A motor tooth, 7 mm wide, is wound with 68 turns of 0.5 mm wire. At each end of its steel stack we need a part that insulates the steel, guides the wire round the turn and keeps the coil in place. Heights are from the stack's end, radii from the motor's axis.

The steel has two 1.3 holes, at radii 24.3 and 35.6. The coil lies between radii 24.8 and 33.6. Film liners lap the part by 2 mm along the tooth's outline. This widens from 7 mm at radius 24.5 to 10.4 at radius 23, and meets the yoke at radius 34. Twelve such teeth stand 30° apart, with a 0.25 mm film separator midway between neighbours. At the rear, two 1 mm terminal pins stand at radius 35.5, 3 mm each side of the centre line, and a circuit board rests at height 8.5. At the front, room ends at height 9.5. A 2.4 mm housing rib, outside radius 35.7, enters on the centre line to height 2.5 and sets the stator's angle.

Pins are dip soldered; the winding runs near 130 °C. 120,000 a year.

Solder heat and a 130 °C winding rule out ordinary nylon, so the cap is moulded in PPS-GF40. The mould parts at the face that stands on the stack, and the walls have 1° of draft.

Two pegs, 1.2 across and 1.5 long, place it until the wire holds it down. The wire turns over a bridge as wide as the tooth and 3.5 high, with 1.5 mm round edges. 2 mm of that height is for the liner's lap, below the rounding.

An inner and an outer wall, 8.5 high, keep the coil from sliding off, and the circuit board rests on them. Behind the outer wall two bosses, 6 high, grip the pins over 3.2 mm. Notches 2.6 wide in the wall let the wire out to them.

The bosses stand 2.5 apart, and this gap is the fork for the housing's rib. So one mould makes both ends.

The part in FreeCAD (millimetres):

```python
"""Tooth cap. Stands on a stack's end on two pegs. Its walls and the bridge that the wire turns over carry the tooth's outline on, so that the liners lap them."""

import math
import FreeCAD as App
import Part
from FreeCAD import Vector

RIB_T = 2.4
TEETH = 12
TOOTH_W, YOKE_X, TIP_X, TIP_W, TIP_EDGE_X = 7, 34, 24.5, 10.4, 23
PEGS_X = (24.3, 35.6)
PEG_D = 1.2
PEG_L = 1.5
FILM_T, LINER_LAP = 0.25, 2  # slot liners and phase separators; a liner runs on over the cap at both ends
CAP_H, CAP_WALL, CAP_TIP, BRIDGE_R = 8.5, 1.3, (22.9, 9.4), 1.5
BRIDGE_H = LINER_LAP + BRIDGE_R
BOSS_SIZE, BOSS_H, FORK_W, FORK_FLOOR = (3.2, 3.4), 6, RIB_T + 0.1, 1.5  # two bosses take the terminals and form a fork
TERMINAL_X = 35.5
TERMINAL_Y = 3
TERMINAL_D = 1
TERMINAL_L = 8
TERMINAL_OUT = 0.7
TERMINAL_FIT = 0.01  # as much as the PPS bears; the pin holds by its barbs, which are not drawn
WRAP_NOTCH = 2.6
BOARD_T = 1.6
TERMINAL_FOOT = CAP_H + BOARD_T + TERMINAL_OUT - TERMINAL_L
HALF_PITCH = 180 / TEETH


def slope(degrees):
    return math.tan(math.radians(degrees))


def rounded_rectangle(x, y, length, width, radius, z):
    """A wire that starts at x, is centred on y and has round corners."""
    left, right = x + radius, x + length - radius
    front, back = y - width / 2 + radius, y + width / 2 - radius
    corners = [(right, back, 0), (left, back, 90), (left, front, 180), (right, front, 270)]
    arcs = [Part.makeCircle(radius, Vector(cx, cy, z), Vector(0, 0, 1), a, a + 90) for cx, cy, a in corners]
    edges = []
    for arc, following in zip(arcs, arcs[1:] + arcs[:1]):
        edges += [arc, Part.makeLine(arc.Vertexes[-1].Point, following.Vertexes[0].Point)]
    return Part.Wire(edges)


def drafted(x, y, length, width, radius, amount, degrees):
    """A rounded rectangle raised along z, with sides that lean in."""
    wires = []
    for z in (0, amount):
        lean = z * slope(degrees)
        wires.append(rounded_rectangle(x + lean, y, length - 2 * lean, width - 2 * lean, radius - lean, z))
    return Part.makeLoft(wires, True, True)


TIP_SLOPE = math.degrees(math.atan2((TIP_W - TOOTH_W) / 2, TIP_X - TIP_EDGE_X))
LINER_YOKE = YOKE_X * slope(HALF_PITCH) - 0.6 * FILM_T - TOOTH_W / 2  # the liner's leg along the yoke ends at the separator
TERMINALS = [(TERMINAL_X, side * TERMINAL_Y) for side in (-1, 1)]

# the wall at the tip leans in by 1 degree on all sides
tip_x, tip_w = CAP_TIP
tip_wires = []
for z in (0, CAP_H):
    lean = z * slope(1)
    tip = [
        (tip_x + lean, tip_w / 2 - lean),
        (TIP_X - (tip_w - TOOTH_W) / 2 / slope(TIP_SLOPE) - lean * slope(TIP_SLOPE / 2), tip_w / 2 - lean),
        (TIP_X - lean, TOOTH_W / 2 - lean * slope(45 - TIP_SLOPE / 2)),
    ]
    points = [Vector(x, -y, z) for x, y in tip] + [Vector(x, y, z) for x, y in tip[::-1]]
    tip_wires.append(Part.makePolygon(points + points[:1]))
cap = Part.makeLoft(tip_wires, True, True)

yoke_wall = drafted(YOKE_X, 0, CAP_WALL, TOOTH_W + 2 * LINER_YOKE - 0.6, 0.4, CAP_H, 1)

bridge = Part.makeBox(
    YOKE_X - TIP_X + CAP_WALL, TOOTH_W, BRIDGE_H, Vector(TIP_X - CAP_WALL / 2, -TOOTH_W / 2, 0)
)
bridge = bridge.makeFillet(
    BRIDGE_R, [e for e in bridge.Edges if e.BoundBox.ZMin > BRIDGE_H / 2 and e.BoundBox.XLength > 1]
)

bosses = [
    drafted(
        YOKE_X + CAP_WALL / 2,
        side * (FORK_W + BOSS_SIZE[1]) / 2,
        BOSS_SIZE[0] - CAP_WALL / 2,
        BOSS_SIZE[1],
        0.4,
        BOSS_H,
        1,
    )
    for side in (1, -1)
]

# the fork's floor, over the outer peg
floor = Part.makeBox(
    BOSS_SIZE[0] - CAP_WALL, 2 * TERMINAL_Y, FORK_FLOOR, Vector(YOKE_X + CAP_WALL / 2, -TERMINAL_Y, 0)
)
cap = cap.multiFuse([yoke_wall, bridge, *bosses, floor]).removeSplitter()

# the wire leaves through the wall
notch_top = WRAP_NOTCH / 2 + (CAP_H - BOSS_H) * slope(1)
for x, y in TERMINALS:
    start = x - BOSS_SIZE[0]
    notch = Part.makePolygon([
        Vector(start, y - WRAP_NOTCH / 2, BOSS_H),
        Vector(start, y + WRAP_NOTCH / 2, BOSS_H),
        Vector(start, y + notch_top, CAP_H),
        Vector(start, y - notch_top, CAP_H),
        Vector(start, y - WRAP_NOTCH / 2, BOSS_H),
    ])
    cap = cap.cut(Part.Face(notch).extrude(Vector(2 * BOSS_SIZE[0], 0, 0)))

for x, y in TERMINALS:
    cap = cap.cut(Part.makeCylinder((TERMINAL_D - TERMINAL_FIT) / 2, BOSS_H, Vector(x, y, TERMINAL_FOOT)))

pegs = [Part.makeCone(PEG_D / 2 - 0.08, PEG_D / 2, PEG_L, Vector(x, 0, -PEG_L)) for x in PEGS_X]
cap = cap.multiFuse(pegs).removeSplitter()

result = cap
Part.show(result)
```
